A hand dispenser needs a drum that sets and shows its dose; 20,000 a year. With x from its thrust face toward the button, it turns in seats of 18.7 mm at x −49.5, 19.7 mm at −2.7 and 16.7 mm at 4.7 to 7.4, and is held lengthwise in 2.2 mm slots from x 0. A rack passes 10.1 mm from the axis, below x −14. Inside, a 6.2 mm rod with 15.6 mm pads moves 8.5 mm down from rest, where its shoulder stops against the drum at x −17. Its pawl rides on the bore at 8.05 mm radius and must be let out at x −54.15, or up to nine steps of 0.5 mm higher, one for each 36 degrees. A return spring, 8.8 mm across, sits at x −15; a ring 11.2 mm across lands at x 11.5 with up to 40 N. A 22-tooth gear of module 0.6 drives it at 13.2 mm centres, x 8 to 11.5, and a 3 mm ball at x 5.3 presses inward with 3 to 5 N. A window shows x −47 to −3. Pawl, rack and gear lie on the −Z side of the axis, the ball on +Z and the window on −Y.

Cam, detent, gear and dose table must keep their angles to each other, so they are one moulding. Acetal slides well, takes up little water and holds the 0.5 mm steps.

The lower rim is cut into ten sectors, each 0.5 mm higher than the last. The sleeve is 18.3 mm across there and 19.4 mm at the flange, and its wall grows from 1.0 to 2.1 mm. The bore's taper lets its core draw out of the lower end.

A tube inside forms the spring's cup, with a 2 mm floor that the rod passes through. Its upper end takes the ring. The flange, 21.5 mm across and 2 mm thick, passes the thrust into the housing with 0.2 mm of end play.

Ten V flutes with 35 degree sides centre the ball. Fine grooves around the sleeve rule twelve rows for the printed table, 3.2 mm apart, within the window's length.

CAD program (FreeCAD, mm):

```python
"""Drum. Table drum with step cam, spring cup, detent star and gear; origin under its flange."""

import math
import FreeCAD as App
import Part
from FreeCAD import Vector

FINE_DRAFT = 0.6
PLAY = 0.15  # on each side of a moulded running fit
SETTINGS, SETTING, PITCH = 10, 9, 0.5  # settings 1 to 10 feed 2 to 11 teeth, 100 to 550 uL
WINDOW_X = 135
WINDOW_L = 44
THRUST_X = 160
DRUM_R, DRUM_BORE_R, FLANGE_R, STAR_R = 9.7, 8.15, 10.75, 8.2
CAM_X, GEAR_X, GEAR_T, CUP_X, CUP_R = 105.85, 168, 3.5, 145, 4.7
MODULE, TEETH, BACKLASH = 0.6, 22, 0.3  # the bearings' play takes up to 0.2 of it
BALL_X = 165.3
NOTCH_R = 7.05
NOTCH_FLOOR = 0.6
NOTCH_SLOPE = 35
TABLE_ROWS = 12
ROD_D = 6.2

ORIGIN, AXIS = Vector(0, 0, 0), Vector(1, 0, 0)


def taper(length):
    return length * math.tan(math.radians(FINE_DRAFT))


def polygon(points):
    return Part.makePolygon(points + points[:1])


def gear():
    """Involute teeth of 20 degrees, one of them on -Z."""
    pitch_r, pressure = MODULE * TEETH / 2, math.radians(20)
    base_r, root_r, tip_r = pitch_r * math.cos(pressure), pitch_r - 1.25 * MODULE, pitch_r + MODULE
    half = (math.pi * MODULE - BACKLASH) / (4 * pitch_r) + math.tan(pressure) - pressure
    radii = [base_r + (tip_r - base_r) * k / 4 for k in range(5)]
    turns = [half - math.tan(a) + a for a in (math.acos(base_r / r) for r in radii)]

    def polar(r, turn):
        return Vector(0, r * math.cos(turn), r * math.sin(turn))

    rising = [polar(r, -t) for r, t in zip(radii, turns)]
    falling = [polar(r, t) for r, t in zip(radii, turns)][::-1]
    root_turn = math.asin(falling[-1].z / root_r)
    root_start, root_end = polar(root_r, -root_turn), polar(root_r, root_turn)
    flank_1, flank_2 = Part.BSplineCurve(), Part.BSplineCurve()
    flank_1.interpolate(rising)
    flank_2.interpolate(falling)
    step = 2 * math.pi / TEETH
    tooth = [
        Part.LineSegment(root_start, rising[0]).toShape(),
        flank_1.toShape(),
        Part.LineSegment(rising[-1], falling[0]).toShape(),
        flank_2.toShape(),
        Part.LineSegment(falling[-1], root_end).toShape(),
        Part.Arc(root_end, polar(root_r, step / 2), polar(root_r, step - root_turn)).toShape(),
    ]
    edges = [e.rotated(ORIGIN, AXIS, -90 + k * 360 / TEETH) for k in range(TEETH) for e in tooth]
    return Part.Face(Part.Wire(edges))


cam, cup, star, sector = CAM_X - THRUST_X, CUP_X - THRUST_X, GEAR_X - THRUST_X, 360 / SETTINGS
rules = [WINDOW_X - THRUST_X + (k / TABLE_ROWS - 0.5) * (WINDOW_L - 6) for k in range(TABLE_ROWS + 1)]

# Each step of the rim lets the pawl out one tooth sooner
steps = []
for k in range(1, SETTINGS):
    middle = -90 + (k + 1 - SETTING) * sector
    turns = [math.radians(middle + s * sector / 2) for s in (-1, 1)]
    wedge = polygon([Vector(cam - 1, 0, 0)]
                    + [Vector(cam - 1, 12 * math.cos(t), 12 * math.sin(t)) for t in turns])
    steps.append(Part.Face(wedge).extrude(Vector(1 + k * PITCH, 0, 0)))

profile = Part.Face(polygon([Vector(x, r, 0) for x, r in (
    (cam, DRUM_BORE_R), (0, DRUM_BORE_R - taper(-cam)), (0, CUP_R + 1.4),
    (cup - 2, CUP_R + 1.4 - taper(2 - cup)), (cup - 2, ROD_D / 2 + PLAY), (cup, ROD_D / 2 + PLAY),
    (cup, CUP_R - 0.15), (star + GEAR_T, CUP_R + 0.15), (star + GEAR_T, CUP_R + 1), (star, CUP_R + 1),
    (star, STAR_R - taper(star)), (2, STAR_R), (2, FLANGE_R), (0, FLANGE_R), (0, DRUM_R),
    (cam, DRUM_R - taper(-cam)))]))
grooves = []
d = 0.25 / math.sqrt(2)
for x in rules:  # rules between the table's rows
    r = DRUM_R - taper(-x)
    grooves.append(Part.Face(polygon([Vector(x - d, r, 0), Vector(x, r - d, 0),
                                      Vector(x + d, r, 0), Vector(x, r + d, 0)])))
profile = profile.cut(grooves).Faces[0]
drum = profile.revolve(ORIGIN, AXIS, 360)
drum = drum.cut(steps).removeSplitter()

# One V flute of the detent for each setting, and the gear
floor = NOTCH_FLOOR / 2
slope = math.radians(NOTCH_SLOPE)
rise = (2.4 - floor) * math.tan(slope)
notch_r = NOTCH_R + taper(BALL_X - THRUST_X - 2)


def notch(x, grow):
    """Outline of a flute at x, with each side moved out by grow."""
    low = floor + grow * math.tan(slope / 2)
    shoulder = rise - grow * math.tan(math.pi / 4 - slope / 2)
    side = 2.4 + grow
    return polygon([Vector(x, notch_r + u, v) for u, v in (
        (-grow, -low), (shoulder, -side), (2 + grow, -side),
        (2 + grow, side), (shoulder, side), (-grow, low))])


flute = Part.makeLoft([notch(2, 0), notch(star, taper(star - 2))], True, True)
flutes = [flute.rotated(ORIGIN, AXIS, 90 + k * sector) for k in range(SETTINGS)]
drum = drum.cut(flutes).removeSplitter()

wheel = gear().extrude(Vector(GEAR_T, 0, 0))
wheel = wheel.cut(Part.makeCylinder(CUP_R + 0.5, GEAR_T + 2, Vector(-1, 0, 0), AXIS))
drum = drum.fuse(wheel.translated(Vector(star, 0, 0))).removeSplitter()

result = drum
Part.show(result)
```
